- Stands a bearing upright square on the deck of a winding machine.
- Datum: the deck's top, and the upright's front face.
- Upright: 3 mm plate, 30 mm wide, behind the datum face. It has two M3 clearance holes 12 mm above the deck and 16 mm apart.
- Deck: 2 mm sheet with two slots, 4.5 mm wide, on the centre line 17 and 33 mm in front of the face. They run sideways, so that the upright can be lined up before fixing.
- Room: a motor mount comes down to 21 mm above the deck just in front of the face. Further forward, the motor's turning rim comes down to 19 mm.
- Load: 5 N pushing the upright backward, 100 mm above the deck.
- 20 a year, dry indoor use.

Twenty pieces a year of a simple right angle suit stock section: saw, drill, tumble. A bent strip would have a radius in the corner, while extruded section gives a sharp, square one.

It is 30 mm long, to match the upright, with 3 mm walls. The leg is 20 mm high, which stays under the motor mount and still leaves metal above the two 3.4 mm holes. The foot runs 40 mm forward and carries two 4.5 mm holes at 17 and 33 mm, countersunk to 7.5 mm so that the screws sit flush.

The push bends the leg most at its root. There 5 N x 97 mm acts on 30 x 3 mm of metal, a section modulus of 45 mm³, which gives 11 MPa. The angle is aluminium 6063-T6, which yields at about 170 MPa. The long foot keeps the pull on its screws small: 500 N mm over 33 mm is about 15 N.

The part in FreeCAD (millimetres):

```python
"""Front angle."""

import FreeCAD as App
import Part
from FreeCAD import Vector

CLEAR = {2: 2.4, 3: 3.4, 4: 4.5, 5: 5.5, 8: 9}  # clearance holes by thread
CROSS_HEAD = {3: 5.6, 4: 7.5}
STRIP_W = 30  # uprights, angles and motor brackets
ANGLE_FOOT, ANGLE_T, ANGLE_HOLES = 40, 3, (17, 33)
FRONT_ANGLE_H = 20
FRONT_ANGLE_BOLTS = [(-8, 12), (8, 12)]  # across, above the deck
DOWN = Vector(0, 0, -1)
RIGHT = Vector(1, 0, 0)


def bore(body, diameter, length, start, way, lead_in=0):
    body = body.cut(Part.makeCylinder(diameter / 2, length, start, way))
    if lead_in:
        body = body.cut(Part.makeCone(diameter / 2 + lead_in, diameter / 2, lead_in, start, way))
    return body


def drilled_angle(foot, width, wall, foot_holes, height, thread, bolts):
    """A length of angle section; the M4 screws in its foot are sunk flush."""
    points = [(0, 0), (foot, 0), (foot, wall), (wall, wall), (wall, height), (0, height), (0, 0)]
    outline = Part.makePolygon([Vector(x, -width / 2, z) for x, z in points])
    angle = Part.Face(outline).extrude(Vector(0, width, 0))
    for x in foot_holes:
        angle = bore(angle, CLEAR[4], wall, Vector(x, 0, wall), DOWN, (CROSS_HEAD[4] - CLEAR[4]) / 2)
    for y, z in bolts:
        angle = bore(angle, CLEAR[thread], wall, Vector(0, y, z), RIGHT)
    return angle


result = drilled_angle(ANGLE_FOOT, STRIP_W, ANGLE_T, ANGLE_HOLES, FRONT_ANGLE_H, 3, FRONT_ANGLE_BOLTS)
Part.show(result)
```
